The right outer wing of a patrol drone needs its underside closed. With the root edge and the spar's axis as datum, the wing is 747 mm long up to its separate tip piece; its leading edge runs from 76 to 27 mm ahead of the spar and its trailing edge from 152 to 114 behind, the surface lies up to 16 mm below the chord plane at the root and 9 at the tip, and it must sit on ribs at 133, 254, 371, 503 and 634 and meet an upper skin in the chord plane. It must leave free the aileron (258 to 633 along, from 75 mm aft), a servo hatch (389 to 445 along, 28 to 65 aft), a bolt with an 8 mm sleeve at 28 on the spar's axis and a 5.5 mm screw head at 4 along, 45 aft. The wing lifts 158 N at 3 g; 40 a year.

The surface is shallow and curved, and the ribs carry its shape, so a thin formed sheet will do. I form 1 mm polycarbonate over a raised tool and allow for a wall of 0.84 mm after stretching. The underside is deepest between its edges and has no undercut, so it lifts straight off.

The openings are trimmed after forming. The aileron's cut-out leaves 1 mm beyond each of its ends and runs out through the trailing edge. The hatch opening has 4 mm corners, because a sharp corner in a stressed polycarbonate skin would start a crack. An 8.5 mm hole passes the bolt's sleeve, and a 6 mm hole the screw's head.

Along leading and trailing edges the sheet stops 0.09 mm short of the chord plane, and so does its tip end before the next piece. A trimmed edge that stood proud would hold the joint open.

The model, in CadQuery:

```python
"""Lower skin right. x runs aft from the spar's axis, z up from the chord plane, and y outboard from the drone's middle: the root edge lies at y = 487."""

import math
import cadquery as cq

TRIM = 0.09  # the trimmed edge of a formed sheet stops so far short of its neighbour
PLY = 3
WING = [(487, -76, 152, 20.5, 16), (1234, -27, 114, 11, 9)]
ROOT_Y, TIP_Y, SKIN = WING[0][0], WING[1][0], 0.84
RIB_Y = (620, 741, 858, 990, 1121)
WING_BOLT_Y = 515
BRACKET_T = 8
WING_SCREW_X = 45
BRACKET_Y = ROOT_Y + BRACKET_T / 2
CUT_X = 75
AILERON_Y = (RIB_Y[1] + PLY + 1, RIB_Y[4] - 1)
HATCH = (28, 65, 876, 932)
HATCH_R = 4
SKIN_HOLES = [(0, WING_BOLT_Y, 8.5), (WING_SCREW_X, BRACKET_Y, 6)]  # under the wing
Y = cq.Vector(0, 1, 0)
Z = cq.Vector(0, 0, 1)


def patch(x0, x1, y0, y1, radius):
    """A cutter with rounded corners, by the edges of its rectangle."""
    return (
        cq.Workplane("XY", origin=((x0 + x1) / 2, (y0 + y1) / 2, 0))
        .box(x1 - x0, y1 - y0, 60)
        .edges("|Z")
        .fillet(radius)
    )


def thickness(t):
    """A NACA four-figure section: the share of its greatest thickness at t of the chord."""
    return 2.969 * math.sqrt(t) - 1.26 * t - 3.516 * t ** 2 + 2.843 * t ** 3 - 1.036 * t ** 4


def flank(chord, high, inset=0, count=12):
    """One side of an aerofoil as (along, across), from the nose to where it has no thickness left."""
    def outer(u):
        return cq.Vector(chord * u * u, high * thickness(u * u), 0)

    def point(u):
        way = (outer(u + 1e-4) - outer(u)).normalized() if u else Y
        return outer(u) + cq.Vector(way.y, -way.x, 0) * inset

    low, last = 0.55, 1
    for _ in range(30):
        middle = (low + last) / 2
        if point(middle).y > 0:
            low = middle
        else:
            last = middle
    return [(p.x, p.y) for p in (point(last * k / count) for k in range(count + 1))]


def wing_row(y):
    return [a + (b - a) * (y - ROOT_Y) / (TIP_Y - ROOT_Y) for a, b in zip(*WING)]


def wing_curve(y, inset=0):
    _, nose, tail, _, down = wing_row(y)
    points = [cq.Vector(nose + a, y, -b) for a, b in flank(tail - nose, down, inset)]
    points[-1] = cq.Vector(points[-1].x, y, 0)
    ways = [Z * -abs(points[1].z), (points[-1] * 3 - points[-2] * 4 + points[-3]) * 0.5]
    return cq.Edge.makeSpline(points, tangents=ways, parameters=list(range(len(points))), scale=False)


def wing_skin(outer=0, inner=SKIN):
    def section(y):
        a, b = wing_curve(y, outer), wing_curve(y, inner)
        return cq.Wire.assembleEdges([
            a,
            cq.Edge.makeLine(a.endPoint(), b.endPoint()),
            b,
            cq.Edge.makeLine(b.startPoint(), a.startPoint()),
        ])
    return cq.Solid.makeLoft([section(ROOT_Y), section(TIP_Y)], True)


AILERON_CUT = (CUT_X, 200, AILERON_Y[0] - 1, AILERON_Y[1] + 1, 1.6)

trimmed = (
    cq.Workplane("XY", origin=(0, 0, -50))
    .box(400, TIP_Y - TRIM, 50 - TRIM, centered=(True, False, False))
)
sheet = (
    cq.Workplane(obj=wing_skin())
    .intersect(trimmed)
    .cut(patch(*AILERON_CUT))
    .cut(patch(*HATCH, HATCH_R))
)
for x, y, d in SKIN_HOLES:
    sheet = sheet.cut(cq.Workplane("XY", origin=(x, y, -30)).circle(d / 2).extrude(60))

result = sheet
```
